- The upright of a T-shaped handlebar that spins in the deck of a practice scooter.
- Heights from the floor. The crossbar runs left to right at z = 599.
- Top connector: its collar, 34 mm across, rests on the stem at z = 584 and should hide the end. Its plug, 38 mm long, is made to suit the bore. M5 threads face left and right, 11 and 29 mm below the collar.
- Foot plug: closes the lower end at z = 13.5; guided in the deck at z = 17. Made to suit.
- Upper bearing: z = 52 to 55, bored to suit.
- Cross pin: 10 mm, fore and aft, axis at z = 28.4 once a screw has drawn it down.
- Loads at the crossbar: 200 N fore and aft, 500 N up, 400 N down 159 mm off centre.
- Low mass matters. Greased foot, sweaty hands above. 30,000 a year.

Bending is worst at the upper bearing: 200 N × 545.5 mm = 109 Nm. Standard 31.75 mm scooter tube in 6061-T6 with a 1.7 mm wall has a modulus of 1,145 mm³, so it sees 95 MPa against a yield of 240. It weighs 247 g; a 1.2 mm steel tube would weigh twice that.

It is sawn to 570.5 mm, drilled in one jig and clear anodised, so that it runs cleanly in the bearing.

Between the bearings the push becomes 3 kN of shear, which the left and right flanks carry. The pin's holes are front and back, so those flanks stay whole. The holes are 10.2 mm, centred 0.1 mm above the pin's final height, so the pin beds on their lower edge. Peaks there come close to yield and need a fatigue test.

At the top, four 5.3 mm holes pass the M5 screws closely. The wall is too thin for threads, so it has none.

CAD program (CadQuery, mm):

```python
"""Stem. Its lower end is at z = 0 here, which is 13.5 mm above the floor."""

import cadquery as cq

STEM_D, STEM_TOP = 31.75, 584
STEM_WALL, STEM_FOOT, STEM_HOLE = 1.7, 13.5, 5.3  # the screws' holes are ISO 273 fine
STEM_BORE = STEM_D - 2 * STEM_WALL
STEM_L = STEM_TOP - STEM_FOOT
SCREW_DROPS = (11, 29)  # below the stem's top
PIN_HOLE = 10.2
PIN_HOLE_Z = 28.5

screw_holes = (
    cq.Workplane("XZ")
    .pushPoints([(0, STEM_L - drop) for drop in SCREW_DROPS])
    .circle(STEM_HOLE / 2)
    .extrude(STEM_D, both=True)
)
pin_hole = (  # the pin lies square to the crossbar, so that the flanks which carry the fore-and-aft shear stay whole
    cq.Workplane("YZ")
    .center(0, PIN_HOLE_Z - STEM_FOOT)
    .circle(PIN_HOLE / 2)
    .extrude(STEM_D, both=True)
)

stem = (
    cq.Workplane("XY")
    .circle(STEM_D / 2)
    .circle(STEM_BORE / 2)
    .extrude(STEM_L)
    .cut(screw_holes)
    .cut(pin_hole)
)

result = stem
```
